A robot's drive wheel needs an axle that joins it to a belt pulley through two bearings. The wheel must come off inward, with axle, bearings and pulley left in place. Measured outward along the axle from the inner bearing's inner face, the two 6205 bearings lie at 0 to 15 and 27 to 42 mm, with a loose spacer between them. The wheel's 8 mm web has its outer face at -10, a 25 mm pilot bore and six 6.6 mm holes on a 56 mm circle. The pulley fills 42 to 68 and has a 25 mm bore with a keyway for an 8 x 7 x 25 key; a washer and an M6 screw hold it. The wheel carries about 1.1 kN at -3.5. Peak torque is 64 Nm, with a belt pull of some 2.1 kN at 55.5. Make 400 a year.

Because the wheel must leave inward, it is bolted to a flange on the axle's inner end. The flange is 70 mm in diameter and 8 mm thick, with six M6 threads, and a 6 mm long pilot centres the wheel.

The axle is turned from C45. Both bearing seats are cut in the first chucking, so they run true to each other, and are 25.01 mm for a light press fit. A 32 mm collar stops the inner bearing. Beyond 42 mm the shaft drops to 24.97 mm, so the pulley slides on.

It ends at 67.5 mm, half a millimetre short of the pulley's face, so the washer clamps the pulley and not the shaft. The keyseat runs out at that end.

The belt bends the shaft where the keyseat begins: 2.1 kN x 13 mm = 27 Nm. With a fifth taken off for the keyseat, that is about 22 MPa in bending and 26 MPa in torsion.

The model, in CadQuery:

```python
"""Axle."""

import math
import cadquery as cq

PITCH = {3: 0.5, 4: 0.7, 5: 0.8, 6: 1, 8: 1.25, 10: 1.5, 12: 1.75, 14: 2, 16: 2}
LEAD_IN = 0.5
SLIP_FIT = 0.03
SEAT_K6 = 0.01
HTD8 = (8, 20, 1.55, 0.69, 3.2, 2.8, 1.4)
FLANGE_T = 1.5
BELT_PLAY = 1
KEYS = {14: (5, 5, 3), 20: (6, 6, 3.5), 25: (8, 7, 4)}  # DIN 6885: width, height and depth in the shaft, by shaft size
AXLE_KEY_L = 25
WHEEL_WEB_Y = (290, 298)
AXLE_FLANGE, WHEEL_CIRCLE, WHEEL_PILOT_L = (70, 8), 56, 6
AXLE_D = 25
COLLAR_D = 32
ROCKER_Y = (336, 348)
HUB_L = 42
HUB_LIP = 2
PULLEY_BOSS = 1
END_THREAD = 13


def tan(degrees):
    return math.tan(math.radians(degrees))


def tap_blind(z, m, depth):
    """Thread to depth, over a core hole that runs three pitches further."""
    core, floor = m - PITCH[m], depth + 3 * PITCH[m]
    return (
        cq.Workplane("XZ", origin=(0, 0, z))
        .polyline([(0, 0), (m / 2, 0), (m / 2, -depth), (core / 2, -depth), (core / 2, -floor), (0, -floor - core / 2 / tan(59))])
        .close()
        .revolve(360, (0, 0), (0, 1))
    )


def key_place(d, z):
    """Where a parallel key lies in a shaft along Z; it points to +y."""
    return cq.Plane(origin=(0, d / 2 - KEYS[d][2], z), xDir=(0, 0, 1), normal=(0, 1, 0))


def keyseat(d, z, run):
    width, height, _ = KEYS[d]
    return cq.Workplane(key_place(d, z)).slot2D(run, width).extrude(height)


def pulley_width(belt):
    return belt[1] + 2 * (BELT_PLAY + FLANGE_T)


HUB_Y = (ROCKER_Y[1] + HUB_LIP - HUB_L, ROCKER_Y[1] + HUB_LIP)
WHEEL_BELT_Y = HUB_Y[1] + PULLEY_BOSS + pulley_width(HTD8) / 2
PULLEY_FACE_Y = WHEEL_BELT_Y + pulley_width(HTD8) / 2
AXLE_END = PULLEY_FACE_Y - LEAD_IN - HUB_Y[0]


def axle_profile():
    """With z from the collar that the inner bearing lies against; the outer end stops short of its washer, and the wheel is bolted to the flange."""
    face, outer = WHEEL_WEB_Y[1] - HUB_Y[0], AXLE_END
    rim, back, inner = AXLE_FLANGE[0] / 2, face + AXLE_FLANGE[1], face - WHEEL_PILOT_L
    slip, seat, c = (AXLE_D - SLIP_FIT) / 2, (AXLE_D + SEAT_K6) / 2, LEAD_IN
    return [(0, outer), (slip - c, outer), (slip, outer - c), (slip, HUB_L + c), (seat, HUB_L), (seat, 0), (COLLAR_D / 2, 0), (COLLAR_D / 2, back), (rim, back),
            (rim, face), (slip, face), (slip, inner + c), (slip - c, inner), (0, inner)]


AXLE_KEYSEAT = (AXLE_END - AXLE_KEY_L / 2 + KEYS[AXLE_D][0] / 2, AXLE_KEY_L + KEYS[AXLE_D][0])  # its middle and length; it runs out at the axle's end

flange_holes = (
    cq.Workplane("XY", origin=(0, 0, WHEEL_WEB_Y[1] - HUB_Y[0]))
    .polarArray(WHEEL_CIRCLE / 2, 0, 360, 6)
    .circle(6 / 2)
    .extrude(AXLE_FLANGE[1])
)

axle = (
    cq.Workplane("XZ")
    .polyline(axle_profile())
    .close()
    .revolve(360, (0, 0), (0, 1))
    .cut(tap_blind(AXLE_END, 6, END_THREAD))
    .cut(flange_holes)
    .cut(keyseat(AXLE_D, *AXLE_KEYSEAT), clean=False)
)

result = axle
```
